A Ø40 ball screw turns at up to 2,800 rpm inside a hollow piston rod, and up to 740 mm of it stands free beyond the nut, so its tip must be steadied. The tip carries a ball bearing, Ø42 outside and 12 mm wide, held on a Ø20 journal by a circlip whose ears reach 14.3 mm from the axis; this part sits on the bearing's outer ring and slides along the rod's honed 50 mm bore at up to 465 mm/s. It works between 10 and 50 °C and carries only the small side force of the whirling screw, and 180 are needed a year.

The bearing takes the rotation, so this ring only slides lengthwise. Acetal runs on honed steel with little grease and does not score it. It is turned and bored from rod in one chucking, so inside and outside are concentric.

The outside is 49.6 mm. A 30 °C rise swells it by about 0.16 mm, so part of the 0.4 mm play always remains.

The ring needs no screws. Its seat is 42 mm across and 12.1 mm long, with a floor at one end and a 41.2 mm lip at the other. The lip stretches by 2% as it snaps over the bearing, led by a taper that opens to 42.4 mm.

A 38 mm hole in the floor clears the circlip. The ring is 18 mm long, with 1 mm chamfers outside so that it enters the rod easily.

The model, in build123d:

```python
"""Tip ring."""

from build123d import *

TIP_D = 20
TIP_BEARING_D = 42
TIP_W = 12
ROD_BORE = 50
TIP_LIP, TIP_BARB_D = 3, TIP_BEARING_D - 0.8  # the ring snaps over its bearing
TIP_RING_OUTSIDE = [(ROD_BORE - 0.4, -TIP_LIP, 1), (ROD_BORE - 0.4, TIP_W + TIP_LIP, 1)]
TIP_RING_INSIDE = [(TIP_BARB_D + 1.2, -TIP_LIP), (TIP_BARB_D, -1), (TIP_BARB_D, TIP_W - 1), (TIP_BEARING_D - 4, TIP_W - 1),
                   (TIP_BEARING_D - 4, TIP_W + TIP_LIP)]
TIP_RING_SEAT = (TIP_BEARING_D, 0, TIP_W + 0.1)


def contour(corners, inside=False):
    """(radius, z) along a turned outline, with its chamfers."""
    points = [Vector(c[0] / 2, c[1]) for c in corners]
    face = Vector(1 if inside else -1, 0)
    line = []
    for corner, before, here, after in zip(corners, [points[0] + face] + points, points, points[1:] + [points[-1] + face]):
        line += [here + (other - here).normalized() * corner[2] for other in (before, after)] if len(corner) > 2 else [here]
    return [(p.X, p.Y) for p in line]


def section(points):
    with BuildSketch(Plane.XZ) as half:
        Polygon(*points, align=None)
    return half.sketch


def turned(outside, inside=None):
    bore = contour(inside, True) if inside else [(0, outside[0][1]), (0, outside[-1][1])]
    return section(contour(outside) + bore[::-1])


def ring(d, other_d, z0, z1):
    return section([(d / 2, z0), (other_d / 2, z0), (other_d / 2, z1), (d / 2, z1)])


with BuildPart() as guide:
    revolve(turned(TIP_RING_OUTSIDE, TIP_RING_INSIDE), Axis.Z)
    revolve(ring(TIP_D, *TIP_RING_SEAT), Axis.Z, mode=Mode.SUBTRACT)

result = guide.part
```
